After winding, the inner side of every stator slot must be shut so that no wire touches a tooth tip or escapes toward the rotor.

- Slot mouth: 2 mm wide, between tooth tips that reach from 36 to 37 mm radius.
- Behind them the slot is 3.1 mm wide and widens at 5° a side. It is lined with 0.25 mm film that stands 0.11 mm off the iron and starts at 37.1 mm radius.
- The pack is 46 mm long; the liner stands 2.5 mm out at each end.
- The rotor turns at 35.3 mm radius.
- It is drawn in along the slot together with the coils, then fixed by resin. Copper stays below 130 °C.
- Required: 720,000 a year.

A narrow U of 0.25 mm polyester film, with its round nose toward the bore, shuts the slot and lies inside the liner. The nose has an outer radius of 1.25 mm, so it is 2.5 mm across and cannot slip out through the 2 mm mouth. It reaches in to 36.7 mm radius, 1.4 mm clear of the rotor.

The legs lap the liner by 3 mm on each side, which leaves no straight way from a wire to a tooth. They lie on the liner's inner face, where the coils press them outward.

The length is 51 mm, flush with the liner at both ends. Strips are die-cut and folded hot on a mandrel; the set fold lets the piece slide in without opening.

The model, in CadQuery:

```python
"""Slot closure."""

from math import cos, radians, sin
import cadquery as cq

SHEET_T = 0.5
SHEETS = 92
STACK_L = SHEETS * SHEET_T
SLOTS = 36
TOOTH_W = 3.4
FILM_T, FILM_OVER, CLOSURE_NOSE, CLOSURE_LAP = 0.25, 2.5, 36.7, 3  # the closure is a U whose legs lap the liner's
LINER_PLAY = 0.11  # a side, since the sheets line up to 0.2
FILM_L = STACK_L + 2 * FILM_OVER
SLOT_ANGLE = 180 / SLOTS
SLOT_SIN = sin(radians(SLOT_ANGLE))
CLOSURE_R = (CLOSURE_NOSE * SLOT_SIN - TOOTH_W / 2 - LINER_PLAY - FILM_T) / (1 - SLOT_SIN)
CLOSURE_END = CLOSURE_NOSE + CLOSURE_R * (1 - SLOT_SIN) + CLOSURE_LAP


def slot_half_width(x, inset=0):
    """Half the width of the slot that lies along +X, between parallel teeth."""
    return (x * SLOT_SIN - TOOTH_W / 2 - inset) / cos(radians(SLOT_ANGLE))


def closure_outline(inside=0):
    """The closure's outer edge, or its inner one: its legs lie within the liner, and its round nose behind the tooth tips."""
    r, centre = CLOSURE_R - inside, CLOSURE_NOSE + CLOSURE_R
    x, y, w = centre - r * SLOT_SIN, r * cos(radians(SLOT_ANGLE)), slot_half_width(CLOSURE_END, LINER_PLAY + FILM_T + inside)
    return (
        cq.Workplane("XY")
        .moveTo(x, -y)
        .lineTo(CLOSURE_END, -w)
        .lineTo(CLOSURE_END, w)
        .lineTo(x, y)
        .threePointArc((centre - r, 0), (x, -y))
        .close()
    )


closure = closure_outline().extrude(FILM_L).cut(closure_outline(FILM_T).extrude(FILM_L))

result = closure
```
